Wanted, 1,000 a year: the pan that holds the radiant heater of a sugar spinner, under its spinning dish. It runs at 180 °C, and up to 250 °C in a fault. Measure from the spindle's axis and the pan's underside. A 10 mm stem turns on the axis, driven by a cross pin 12 mm long, 5.5 mm up; the motor's shaft brings this pin up through the pan from below. A frame with the heater tubes, 77 x 66 mm, is held by M3 screws at x ±29, y ±28.5, which also pass into four spacers below. On the frame, 21.8 mm up, lies a round grille 110 mm across. Two disc switches, 15 mm across, must lie flat against the underside at 45 mm radius, 21° either side of the rear, each with M3 screws 24 mm apart. Two heater leads in 6 mm grommets leave at x -47, y ±12. A collar covers the pan from above: its underside is 35.7 mm up, its opening 114 mm across. Sugar drips through that opening and must not run down to the motor's bearing.

The switches must feel the pan's true heat, which asks for a metal that conducts well. Aluminium 3003 does, and it also draws easily. The pan is drawn from a 0.8 mm disc, struck again for its raised middle, then trimmed and pierced.

Inside it is 112 mm across, which leaves 1 mm all round the grille. The rim turns out to 122 mm, so it laps the collar's opening by 4 mm all round and catches what drips past the edge. It ends 0.8 mm under the collar.

Round the stem the floor rises 4 mm to a 16 mm hole. Spilt sugar has to fill the pan to that height before it can reach the shaft, and the stem turns with 3 mm of air round it, the ends of its cross pin with 2 mm.

Between this rise and the wall the floor stays flat, so both switches seat fully. The ten other holes are 3.4 mm for the M3 screws and 6 mm for the leads.

The part in OpenSCAD (millimetres):

```openscad
// Heater cup. Its raised middle keeps spilt sugar from the shaft.

$fn = 240;
eps = 0.01;

TUB_FLOOR = 82.5;
M3_CLEAR = 3.4;
SHIELD_T = 1;
SHIELD_LIFT = 5;
SPACER_H = 8;
HEATER_PITCH = [58, 57];
SHIELD_Z = TUB_FLOOR + SHIELD_LIFT;
CUP_T = 0.8;
CUP_R = 56;
CUP_RIM_R = 61;
CUP_GAP = 0.8;
CUP_HOLE = 16;
CUP_UPSTAND = 4;
CUP_UPSTAND_R = [10, 17];
CUP_FLOOR = SHIELD_Z + SHIELD_T + SPACER_H;
COLLAR_TOP = 133;
LEAD_HOLES = [[-47, 12], [-47, -12]];
LEAD_HOLE_D = 6;
STAT_PITCH = 24;
// thermostat and thermal fuse lie flat on the cup, left and right of the rear, and feel the same heat
STAT_R = 45;
STAT_SPREAD = 21;
BEND_STEPS = 16;

function turned(p, angle) =
    [p.x * cos(angle) - p.y * sin(angle), p.x * sin(angle) + p.y * cos(angle)];

function heading(a, b) = atan2(b.y - a.y, b.x - a.x);

// Unit vector to the left of a heading.
function left(angle) = [-sin(angle), cos(angle)];

// Arc on one side of the sheet where its middle line turns at p from heading a to b.
function bend(p, a, b, t, r, side) =
    let (
        k = sign(b - a),
        centre = p + left((a + b) / 2) * k * (r + t / 2) / cos((b - a) / 2)
    )
    [for (i = [0 : BEND_STEPS])
        centre + left(a + (b - a) * i / BEND_STEPS) * (side * t / 2 - k * (r + t / 2))];

// One side of the sheet: 1 is left of the middle line, -1 is right.
function sheet_side(points, t, r, side) =
    let (
        n = len(points) - 1,
        h = [for (i = [0 : n - 1]) heading(points[i], points[i + 1])]
    )
    concat(
        [points[0] + left(h[0]) * side * t / 2],
        [for (i = [1 : n - 1]) each bend(points[i], h[i - 1], h[i], t, r, side)],
        [points[n] + left(h[n - 1]) * side * t / 2]
    );

// Section of sheet t thick along its middle line, bent to the inner radius r.
module folded(points, t, r) {
    lefts = sheet_side(points, t, r, 1);
    rights = sheet_side(points, t, r, -1);
    polygon(concat(lefts, [for (i = [len(rights) - 1 : -1 : 0]) rights[i]]));
}

// Two places side by side along x.
function pair(centre, pitch) =
    [for (s = [1, -1]) [centre.x + s * pitch / 2, centre.y]];

HEATER_SCREWS = [for (s = [1, -1]) each pair([0, s * HEATER_PITCH[1] / 2], HEATER_PITCH[0])];
CUP_H = COLLAR_TOP - CUP_T - CUP_GAP - CUP_FLOOR;
CUP_LINE = [
    [CUP_HOLE / 2, CUP_UPSTAND + CUP_T / 2],
    [CUP_UPSTAND_R[0], CUP_UPSTAND + CUP_T / 2],
    [CUP_UPSTAND_R[1], CUP_T / 2],
    [CUP_R + CUP_T / 2, CUP_T / 2],
    [CUP_R + CUP_T / 2, CUP_H - CUP_T / 2],
    [CUP_RIM_R, CUP_H - CUP_T / 2]
];
SPIN_ROUND = 2;
STAT_SCREWS = [for (s = [1, -1]) for (p = pair([0, STAT_R], STAT_PITCH)) turned(p, s * STAT_SPREAD)];

module holes(places, d) {
    for (at = places)
        translate([at.x, at.y, -eps])
            cylinder(d = d, h = CUP_H + 2 * eps);
}

difference() {
    rotate_extrude()
        folded(CUP_LINE, CUP_T, SPIN_ROUND);
    holes(concat(HEATER_SCREWS, STAT_SCREWS), M3_CLEAR);
    holes(LEAD_HOLES, LEAD_HOLE_D);
}
```
